A drone's camera needs a housing that can tilt. Take the tilt axis as datum, with z along the view.

Two frame plates stand 19 mm apart, one each side. An M2 screw through each, on the tilt axis, reaches 2.5 mm inward and clamps the housing at the chosen angle. It will be loosened and tightened many times.

The sensor board is 18.6 mm square with its front face at z = -8. Four 1.7 mm screws, 7.2 mm either way from the centre, hold it from behind. The sensor stands 1.8 mm forward of the board. The lens has an M8 x 0.5 thread from -3.7 mm forward, and a 10.6 mm lock ring that seats at 0.5 mm. It is focused by turning.

The camera weighs 6 g and meets 50 g in a crash, so 3 N. 2,000 a year.

ABS, moulded as an open box: the board closes the back, so a plain core forms the inside. The box is 19 mm square at the back, to fit the plates, and drafted forward. Walls are 1.2 mm.

A crash puts only 3 N on it. Wear in the clamping threads matters more, so each screw gets a brass insert. A 1.2 mm wall cannot hold one, so two lugs, 3 mm thick, reach forward from the face to the tilt axis. They are drilled 3 mm after moulding. Their inner faces are 6.4 mm from the centre and clear the lock ring by 1.1 mm.

The lens boss is 10.4 mm across and runs from -4 to 0.5 mm, which gives 4.5 mm of thread for focusing. Its hole is cored, then tapped, because a 0.5 mm pitch is cleaner cut than moulded. Bosses in the four corners have 1.3 mm pilot holes, 5 mm deep, for the board's screws.

The part in CadQuery (millimetres):

```python
"""Camera case."""

import math
import cadquery as cq

SIDES = (1, -1)
CAMERA_W = 19  # the micro camera standard
DRAFT = 0.6
LEAN = math.tan(math.radians(DRAFT))
CASE_FACE, CASE_BACK, CASE_WALL, CASE_R = -1.3, -8, 1.2, 1.5
LUG_W, LUG_X, INSERT = 6, 6.4, (3, 3)  # a brass insert in each lug takes the clamping screw
LENS_M, LENS_BOSS_D, LENS_BOSS = 8, 10.4, (-4, 0.5)  # M8 x 0.5 lens mount
CASE_SCREW, CASE_BOSS_D, CASE_PILOT = 7.2, 3.6, (1.3, 5)
CASE_SCREWS = [(sx * CASE_SCREW, sy * CASE_SCREW) for sx in SIDES for sy in SIDES]


def case_outside():
    """The camera case as a solid lump."""
    face = CAMERA_W / 2 - (CASE_FACE - CASE_BACK) * LEAN
    lug_profile = (
        cq.Workplane("YZ")
        .moveTo(-LUG_W / 2, -LUG_W)
        .lineTo(LUG_W / 2, -LUG_W)
        .lineTo(LUG_W / 2, 0)
        .threePointArc((0, LUG_W / 2), (-LUG_W / 2, 0))
        .close()
        .extrude(CAMERA_W, both=True)
    )
    lugs = (
        cq.Workplane("XY", origin=(0, 0, CASE_FACE))
        .pushPoints([(s * (LUG_X + face) / 2, 0) for s in SIDES])
        .rect(face - LUG_X, 2 * LUG_W)
        .extrude(LUG_W, taper=DRAFT)
        .intersect(lug_profile)
    )
    lens_boss = cq.Solid.makeCone(
        LENS_BOSS_D / 2, LENS_BOSS_D / 2 - 0.05, LENS_BOSS[1] - CASE_FACE, cq.Vector(0, 0, CASE_FACE)
    )
    return (
        cq.Workplane("XY", origin=(0, 0, CASE_BACK))
        .placeSketch(cq.Sketch().rect(CAMERA_W, CAMERA_W).vertices().fillet(CASE_R))
        .extrude(CASE_FACE - CASE_BACK, taper=DRAFT)
        .union(cq.Workplane(obj=lens_boss))
        .union(lugs)
    )


def room_section(z):
    """The room's outline at height z, clear of the screw bosses."""
    lean = (z - CASE_BACK) * LEAN
    width = CAMERA_W - 2 * (CASE_WALL + lean)
    boss = CASE_BOSS_D + 2 + 2 * lean
    pitch = 2 * (CASE_SCREW + 1)
    return (
        cq.Sketch()
        .rect(width, width)
        .rarray(pitch, pitch, 2, 2)
        .rect(boss, boss, mode="s")
        .reset()
        .vertices(cq.selectors.BoxSelector((-CASE_SCREW, -CASE_SCREW, -1), (CASE_SCREW, CASE_SCREW, 1)))
        .fillet(CASE_BOSS_D / 2)
    )


def case_inside():
    """The room in the camera case, with the screws' pilot holes."""
    floor = CASE_FACE - CASE_WALL
    lens_boss = cq.Solid.makeCone(
        LENS_BOSS_D / 2 - 0.05, LENS_BOSS_D / 2, floor - LENS_BOSS[0], cq.Vector(0, 0, LENS_BOSS[0])
    )
    pilots = (
        cq.Workplane("XY", origin=(0, 0, CASE_BACK))
        .pushPoints(CASE_SCREWS)
        .circle(CASE_PILOT[0] / 2)
        .extrude(CASE_PILOT[1])
    )
    return (
        cq.Workplane("XY", origin=(0, 0, CASE_BACK))
        .placeSketch(
            room_section(CASE_BACK),
            room_section(floor).moved(cq.Location(cq.Vector(0, 0, floor - CASE_BACK))),
        )
        .loft(ruled=True)
        .cut(cq.Workplane(obj=lens_boss))
        .union(pilots)
    )


outside, inside = case_outside(), case_inside()
case = outside.cut(inside).cut(cq.Workplane("XY").circle(LENS_M / 2).extrude(CAMERA_W, both=True))
for s in SIDES:
    case = case.cut(
        cq.Workplane("YZ", origin=(s * (LUG_X + CAMERA_W / 2) / 2, 0, 0))
        .circle(INSERT[0] / 2)
        .extrude((CAMERA_W / 2 - LUG_X + 0.2) / 2, both=True)
    )

result = case
```
